The starboard rear lift motor of a drone hangs under a metal cover, on an aluminium yoke that carries all thrust and tail loads. This shell encloses the rear half. Here x runs rearward from the motor's axis along the boom, z up from the boom's axis.

- At x 0 it butts against the front half of the shell, about 87 mm wide there.
- Yoke: z ±12.5; half width 36 up to x 14, then narrowing to 13.5 at x 52 and on to its end at x 74.
- Cover: 3 mm thick on the yoke, top at z 15.5; half width 29.5 at x 24, 17 at x 44, ending at x 51. It comes off for service.
- Motor: 56 mm across, 4 mm to starboard (+y) of the boom's axis, reaching down to z -30. Its cooling air leaves downward round it.
- Tail socket: 22 mm across from x 52.5, inside the yoke, to x 82.5, then 24.9 mm to x 122, then 27 mm. It goes in from the rear, after this shell.
- The shell slides on from the rear and is glued.
- 40 a year.

The yoke takes the forces, so the shell only needs to be smooth, light and accurate where it grips. I print it in PA12 with a wall of 1.4 mm.

Two frames inside, one at the motor's plane and one about 56 mm behind it, are cut to the yoke's outline with a 0.15 mm glue gap. They locate the shell without filling it. The cover lies in a recess with 0.25 mm round its edge, flush at z 15.5, so it lifts off without touching the glued shell.

Underneath is the rear half of a round mouth of 62 mm. The 56 mm motor leaves a ring of 3 mm in it, through which the cooling air escapes.

Behind the yoke the body stays solid and tapers to 29 mm at x 122. A bore of 25.1 mm, 40 mm long, is glued to the tail socket and leads the outline on to its 27 mm.

The model, in CadQuery:

```python
"""Right rear pod."""

import math
import cadquery as cq

BOND = 0.1  # glue line
WING = [(0, 325, -200, 313, 283, 3, 7.5, 30), (36, 312, -200, 312.5, 283, 3.5, 8.5, 30), (55, 293, -200, 311.5, 283.5, 6, 13, 31),
        (70, 275, -198, 307.5, 284.5, 7.5, 18, 31), (100, 246, -194, 304, 287, 8, 21, 27), (132, 224, -189, 304, 290, 8, 22, 24),
        (178, 205, -184, 308, 295, 8, 21.5, 22), (240, 190, -177, 314, 301, 8, 20.5, 20.5), (330, 172, -168, 322.5, 310.5, 8, 19, 19),
        (447, 155, -158, 333, 323, 7.5, 17.2, 17.2), (830, 101, -141, 368.5, 361.5, 5.8, 13.3, 13.3), (1115, 60, -132, 395, 391, 4.6, 10.5, 10.5),
        (1367, 23, -131, 419, 417, 3.6, 8.5, 8.5), (1510, -9, -138, 437, 435, 2.8, 7.2, 7.2), (1590, -38, -149, 453, 451, 2.3, 6.3, 6.3),
        (1660, -73, -164, 472, 470, 1.8, 5.4, 5.4), (1730, -121, -185, 496, 495, 1.2, 4.3, 4.3), (1800, -179, -212, 525, 525, 0.6, 3, 3)]
BOOM_Y = 426
BOOM_Z = 324
BOOM_D = 22
REAR_ROTOR_X = -415
ROTOR_OUT = 4
DECK, COVER_T = 15.5, 3  # top of the pod covers over the boom's axis
REAR_POD = [(-256, 12.6, 311.6, 336.6, 2), (-232, 14.5, 311, 337.5, 2.3), (-202, 21, 309.5, 339.5, 3.2), (-176, 27, 307, 340.5, 3.8), (-97, 39, 300, 341.3, 4), (-24, 44.5, 297, 341.3, 4),
            (30, 40.5, 297, 341.3, 4), (58, 31, 301, 340.5, 3.2), (80, 22.5, 306, 339.4, 2.6), (102, 16, 309, 338.8, 2.1), (122, 14.5, 309.5, 338.5, 2)]
POD_SEAM, POD_WALL, POD_SOCKET, POD_NECK = -176, 1.4, -119, 122
POD_COVER = [(-174, 18), (-90, 28.5), (-10, 34), (24, 29.5), (44, 17), (51, 0)]  # distance past the motor, half width
POD_SCREWS = [(40, 0), (-27, 28), (-27, -28), (-95, 23), (-95, -23), (-168, 0)]  # the last goes into a rivet nut in the boom
MOTOR_MOUTH = 62
POD_VENT, POD_VENT_AT = (44, 6), (-66, -16.5)  # its inlet in each flank: distance past the motor, height over the boom's axis
YOKE = [(-145, 13.5), (-124, 13.5), (-98, 26.5), (-29, 31.5), (-10, 36), (14, 36), (52, 13.5), (74, 13.5)]
YOKE_BORE = 22.25
YOKE_SEAT = 52
MOTOR_ROOM = 58.5
TAIL_TUBE_D = 25
SOCKET_SLEEVE = 40


def faired(rows):
    """A function that runs smoothly through the rows without overshoot, and straight on past the ends."""
    at, values = [r[0] for r in rows], [r[1:] for r in rows]
    steps = [b - a for a, b in zip(at, at[1:])]
    rates = [[(v - u) / h for u, v in zip(a, b)] for a, b, h in zip(values, values[1:], steps)]
    inner = [[3 * (g + h) / ((g + 2 * h) / p + (2 * g + h) / q) if p * q > 0 else 0 for p, q in zip(a, b)] for a, b, g, h in zip(rates, rates[1:], steps, steps[1:])]
    slopes = [rates[0], *inner, rates[-1]]

    def row(s):
        if not at[0] < s < at[-1]:
            k = -1 if s >= at[-1] else 0
            return [v + p * (s - at[k]) for v, p in zip(values[k], slopes[k])]
        k = sum(a <= s for a in at) - 1
        t, h = (s - at[k]) / steps[k], steps[k]
        return [(1 + 2 * t) * (1 - t) ** 2 * a + t * (1 - t) ** 2 * h * p + t * t * (3 - 2 * t) * b + t * t * (t - 1) * h * q for a, b, p, q in zip(values[k], values[k + 1], slopes[k], slopes[k + 1])]
    return row


def spaced(a, b, steps):
    return [a + (b - a) * k / steps for k in range(steps + 1)]


wing_row, pod_row = faired(WING), faired(REAR_POD)


def oval(x, angle, half, low, high, full_low, full_high):
    """A point of a full oval across x, at an angle from its lowest point toward +y."""
    s, c = math.sin(angle), -math.cos(angle)
    n, h = (full_high, high) if c > 0 else (full_low, -low)
    r = (abs(s) ** n + abs(c) ** n) ** (-1 / n)
    return cq.Vector(x, half * r * s, h * r * c)


def pod_body(start, end, wall=0.0):
    """A pod along x about the boom's axis, or the room inside it."""
    def ring(s):
        half, low, high, full = pod_row(s)
        lean = [wall * math.hypot(1, b - a) for a, b in zip(pod_row(s - 0.5), pod_row(s + 0.5))]
        points = [oval(s, 2 * math.pi * k / 32, half - lean[0], low + lean[1] - BOOM_Z, high - lean[2] - BOOM_Z, 1 + full / 2, full) for k in range(32)]
        return cq.Wire.assembleEdges([cq.Edge.makeSpline(points, periodic=True, parameters=list(range(33)))])

    stations = spaced(start, end, math.ceil((end - start) / 14))
    return cq.Workplane(obj=cq.Solid.makeLoft([ring(s) for s in stations]))


def block(x0, x1, y0, y1, z0, z1):
    return cq.Workplane("XY").box(x1 - x0, y1 - y0, z1 - z0, centered=False).translate((x0, y0, z0))


def rod(a, b, d):
    a, b = cq.Vector(*a), cq.Vector(*b)
    return cq.Workplane(obj=cq.Solid.makeCylinder(d / 2, (b - a).Length, a, b - a))


def along_x(d, s0, s1):
    return rod((s0, 0, 0), (s1, 0, 0), d)


def pod_cover(grow, z0, z1):
    """The outline of the pod's cover, grown all round, from z0 up to z1."""
    run = [*(cq.Vector(s, -w, 0) for s, w in POD_COVER[:-1]), *(cq.Vector(s, w, 0) for s, w in POD_COVER[::-1])]
    edge = cq.Edge.makeSpline(run)
    run = [edge.positionAt(f) + edge.tangentAt(f).cross(cq.Vector(0, 0, 1)) * grow for f in spaced(0, 1, 30)]
    return cq.Workplane("XY", origin=(0, 0, z0)).spline([(p.x, p.y) for p in run]).close().extrude(z1 - z0)


def cover_room(opening):
    """The pod's flat top, the recess of its cover, the opening under that, and the cooling air's inlets and mouth."""
    seat = DECK - COVER_T
    vent = cq.Workplane("XZ", origin=(0, 60, 0)).center(*POD_VENT_AT).rect(*POD_VENT).extrude(120).edges("|Y").fillet(2)
    return [
        block(-500, 200, -60, 60, DECK, 30),
        pod_cover(0.25, seat, 30),
        opening,
        rod((0, ROTOR_OUT, -40), (0, ROTOR_OUT, 30), MOTOR_ROOM),
        rod((*POD_SCREWS[-1], 0), (*POD_SCREWS[-1], 30), 3.4),
        rod((0, ROTOR_OUT, -40), (0, ROTOR_OUT, -seat - 2), MOTOR_MOUTH),
        vent,
    ]


def yoke_room(grow, half_height):
    plan = [*((s, -w) for s, w in YOKE), *YOKE[::-1]]
    return (
        cq.Workplane("XY", origin=(0, 0, -half_height))
        .polyline(plan).close()
        .offset2D(grow, "intersection")
        .extrude(2 * half_height)
        .edges("|Z")
        .edges(cq.selectors.BoxSelector((YOKE[0][0] + 9, -60, -40), (YOKE[-1][0] - 9, 60, 40)))
        .fillet(8 + grow)
    )


def rear_shell():
    """The rear pod from the wing to the tail socket, with frames that grip the yoke."""
    seat, start, sleeve = DECK - COVER_T, REAR_ROTOR_X - wing_row(BOOM_Y - 13)[1] + 0.5, POD_NECK - SOCKET_SLEEVE

    keep = (
        block(POD_SEAM, 200, -60, 60, seat - 1.8, 30)
        .add(block(-300, 200, -60, 60, DECK - POD_WALL, 30))
        .add(along_x(BOOM_D + 3.2, POD_SEAM, POD_SEAM + 16))
    )
    for s, half in ((POD_SEAM, 1), (YOKE[0][0] + 10, 1.5), (0, 3), (YOKE_SEAT + 4, 1.5)):
        keep = keep.add(block(s - half, s + half, -60, 60, -40, 40))
    room = pod_body(-222, YOKE[-1][0] - 4, POD_WALL).cut(keep, clean=False).solids()

    shell = pod_body(start, POD_NECK).cut(room)
    opening = pod_cover(-4, 0, 30).intersect(block(YOKE[0][0], 99, -60, 60, 0, 30))
    for cut in (*cover_room(opening), yoke_room(1.5 * BOND, seat + 1.5 * BOND)):
        shell = shell.cut(cut)
    return shell.cut(
        along_x(BOOM_D + 2 * BOND, -300, POD_SOCKET)
        .add(along_x(YOKE_BORE, YOKE_SEAT, 200))
        .add(along_x(TAIL_TUBE_D + BOND, sleeve, 200))
    )


def make_right_rear_pod():
    shell = rear_shell()
    joint = cq.Face.makePlane(200, 200, (BOND / 2, 0, 0), (1, 0, 0))
    right = cq.Workplane(obj=shell.val().split(joint)).solids(">X")
    return shell.intersect(right)


result = make_right_rear_pod()
```
